- Closes the strip of chamber wall beside a door in an air shower. Behind it are hand holes to the door frame's bolts and the cables, so it must come off for service.
- Heights count from the walking surface, widths from the strip's centre line.
- Free space: from 55 mm on one side, where the next wall panel ends, to 54 mm on the other, where the door frame stands. Its top is the upper panel's edge at 1601 mm.
- Hand holes in the frame behind: 70 mm wide, at 110 to 290, 610 to 790 and 962 to 1573 mm.
- M4 threads on the centre line at 35, 98, 302, 450, 598, 802, 950 and 1585 mm. The welded cabinet is true only to a millimetre or so.
- A sponge gasket fills the 2.8 mm behind the cover. Channels fixed to the cover's back, inside the hand holes, take its push.
- People brush past it, and it is wiped with 70% isopropanol.
- 900 a year.

This is a cover people touch and wipe, so it should be one smooth face. I laser cut it from brushed 1.2 mm 304, which needs no paint and stands isopropanol. Fresh from the laser, its edges can cut a hand that wipes them, so all edges and holes are deburred on both faces before the cover is fitted. This is done by hand, as the sheet is too large to tumble. The model draws the edges square, and a note at its head calls for the deburring.

It stays flat. Only 2.8 mm lies between it and the frame, too little for a folded edge, and the channels on its back give the stiffness. Without them, the 635 mm between the top two screws would let the gasket push the sheet out.

The cover is 106 mm wide and 1599 mm high. That leaves seams of 2 mm to the wall panels beside and above it, and 1 mm to the door frame. Its bottom edge is level with the walking surface.

Eight holes of 5 mm take the M4 screws. They give each screw 0.5 mm of play to every side, which helps eight threads line up in a welded cabinet.

The part in OpenSCAD (millimetres):

```openscad
// Post cover. The origin is the middle of its chamber face: x across, y up, z into the wall.
// Heights in the constants count from the ground, 50 below the walking surface.
// Deburr all edges and holes by hand, on both faces; they are drawn square.

$fn = 96;

SHEET = 1.2;  // cabinets, base, roof and wall panels
WIDE_4 = 5;  // M4 screw holes that take up the tolerances between weldments
DEPTH = 1000;
TREAD_Z = 50;
FRAME_DEEP = 76;
FRAME_PROUD = 15;
JOINT = 1;
DOOR_Y = DEPTH / 2 + FRAME_PROUD;  // outer face of frame and leaf
NOTCH_Y = DOOR_Y - FRAME_DEEP - JOINT;
FRAME_BOLT_ZS = [250, 750, 1300, 1850];
SEAM = 2;
UPPER_SEAM_Z = 1650;
PANEL_W = 660;
POST_PANEL = [TREAD_Z, UPPER_SEAM_Z - SEAM / 2];
POST_W = NOTCH_Y - PANEL_W / 2 - SEAM;
HAND_HOLE_H = 180;
HAND_HOLE_SCREW = 12;
LONG_HAND_HOLE = [1012, 1623];
HAND_HOLES = [
    for (i = [0, 1]) [FRAME_BOLT_ZS[i] - HAND_HOLE_H / 2, FRAME_BOLT_ZS[i] + HAND_HOLE_H / 2],
    LONG_HAND_HOLE
];
POST_SCREW_ZS = [
    85, 500,
    for (span = HAND_HOLES) each [span[0] - HAND_HOLE_SCREW, span[1] + HAND_HOLE_SCREW]
];
eps = 0.01;

function middle(span) = (span[0] + span[1]) / 2;

// Round holes through a sheet that lies on the XY plane.
module holes(points, d, t = SHEET) {
    for (p = points)
        translate([p[0], p[1], -eps])
            cylinder(d = d, h = t + 2 * eps);
}

module blank(w, h, t = SHEET, r = 1.5) {
    linear_extrude(t)
        offset(r = r)
            square([w - 2 * r, h - 2 * r], center = true);
}

module wall_sheet(width, span, screws) {
    difference() {
        blank(width, span[1] - span[0]);
        holes([for (s = screws) [s[0], s[1] - middle(span)]], WIDE_4);
    }
}

wall_sheet(POST_W, POST_PANEL, [for (z = POST_SCREW_ZS) [0, z]]);
```
